Beside a tall punnet stack, an upright holds the steady bar of the stack's corner guide. It stands on a plate with an 8 mm drain hole on its axis, passes a collar at 214 mm height through a 20.2 mm hole, and meets the bar, whose face is 10 mm from the axis, between 617 and 637 mm. A hand loading punnets may push the top sideways with 50 N; the machine is rinsed daily and 12 are made a year.

Above the collar the upright is free for about 422 mm, so the push gives 50 x 422 = 21 N m. A tube 20 mm across with a 2 mm wall takes this at 21,100 / 464 = 45 MPa and moves about 2 mm at the top.

The 20 mm diameter also fits the collar with 0.2 mm of play and just touches the bar, where it is welded. Stainless 304 needs no coating.

The tube is sawn square to 637 mm, level with the bar's top edge. Its 16 mm bore stands over the plate's drain hole, so water that gets in runs out below. A plug closes the top.

The model, in CadQuery:

```python
"""Guide stay."""

import cadquery as cq

WALL = 2
DECK_Z = 1140
DECK_T = 6
DECK_TOP = DECK_Z + DECK_T
SPACER, MAGAZINE_T = 36, 3
MAGAZINE_Z = DECK_TOP + SPACER + MAGAZINE_T
POST_D = 20
STAY_TOP = 1822

result = (
    cq.Workplane("XY")
    .circle(POST_D / 2)
    .circle(POST_D / 2 - WALL)
    .extrude(STAY_TOP - MAGAZINE_Z)
)
```
